At the foot of a music stand's 12 mm column, this part carries the pivots of three folding legs, 120° apart. Taking the column's axis and its 2.5 × 16 mm cross pin as datum, the leg pivots lie 19.5 mm out and 4 mm below the pin. The pin points along one leg and midway between the other two. Each leg is a flat bar, 3 mm thick and 8 mm high, that runs 5 mm past its pivot and swings from 39° below horizontal to nearly upright on a 2.5 mm rivet. The three legs together pull the part down the column with 160 N, and the worst pivot carries about 110 N. It is handled indoors with damp hands; 30,000 are needed a year.

Three forks and a ring in one piece suit a zinc die casting, and 30,000 a year pays for the die. The ring is 19 mm across and 12 mm high, bored 12.1 mm to slide on the tube. The 16 mm pin ends 1.5 mm inside the ring on each side and carries the 160 N by shape.

Each fork is 9 mm wide with a 3.3 mm slot, so a 3 mm leg has 0.3 mm of play between cheeks of 2.85 mm. The slot starts 11 mm from the axis, 8.5 mm inside the pivot. The leg's heel sweeps a radius of 6.4 mm and stays clear.

The die parts at the height of the pivots, with 2° of draft each way. Bore, pin hole and the 2.7 mm eyes are drilled afterwards, because they must line up with bought pins and rivets. Then the piece is tumbled and nickel-plated.

The part in CadQuery (millimetres):

```python
"""Hub."""

import math

import cadquery as cq

DRAFT = 2
EYE = 2.7
PIN_D = 2.5
BASE_D = 12
LEGS = 3
LEG_T = 3
RING_D, RING_H, FORK_W, FORK_ROOT, FORK_R, FORK_PLAY = 19, 12, 9, 11, 1, 0.3
HUB_EYE = (19.5, -4)
HUB_BORE = BASE_D + 0.1


def on_legs(body):
    """The body, drawn on +x, repeated on every leg."""
    first, *others = [
        body.rotate((0, 0, 0), (0, 0, 1), (180 + 360 * i) / LEGS) for i in range(LEGS)
    ]
    for other in others:
        first = first.union(other)
    return first


def spider(link_t, eye):
    """A ring with three forks, none on +x; it is parted at the height of the eyes."""
    reach, drop = eye
    width = RING_D / 2 + 1
    run = reach - FORK_ROOT
    arm = (
        cq.Workplane("XZ")
        .center((FORK_ROOT + reach) / 2, drop / 2)
        .slot2D(math.hypot(run, drop) + RING_H, RING_H, math.degrees(math.atan2(drop, run)))
        .extrude(width, both=True)
    )
    side = (
        cq.Workplane("XZ")
        .center(FORK_ROOT / 2, 0)
        .rect(FORK_ROOT, RING_H)
        .extrude(width, both=True)
        .union(arm)
    )
    gap = cq.Sketch().rect(2 * reach, link_t + FORK_PLAY).vertices().fillet(FORK_R / 2).reset()
    length = reach + RING_H
    plan = (
        cq.Sketch()
        .circle(RING_D / 2)
        .parray(length / 2, 180 / LEGS, 360, LEGS)
        .rect(length, FORK_W)
        .reset()
        .clean()
        .vertices(cq.selectors.BoxSelector((-FORK_ROOT, -FORK_ROOT, -1), (FORK_ROOT, FORK_ROOT, 1)))
        .fillet(FORK_R)
        .reset()
        .parray(FORK_ROOT + reach, 180 / LEGS, 360, LEGS)
        .face(gap, mode="s")
        .reset()
    )
    return (
        cq.Workplane("XY", origin=(0, 0, drop))
        .placeSketch(plan)
        .extrude(RING_H, both=True, taper=DRAFT)
        .intersect(on_legs(side))
    )


bore = cq.Workplane("XY").circle(HUB_BORE / 2).extrude(2 * RING_H, both=True)
fork_eye = (
    cq.Workplane("XZ", origin=(HUB_EYE[0], 0, HUB_EYE[1]))
    .circle(EYE / 2)
    .extrude(FORK_W, both=True)
)
pin = cq.Workplane("YZ").circle(PIN_D / 2).extrude(2 * HUB_EYE[0], both=True)

result = spider(LEG_T, HUB_EYE).cut(bore).cut(on_legs(fork_eye)).cut(pin)
```
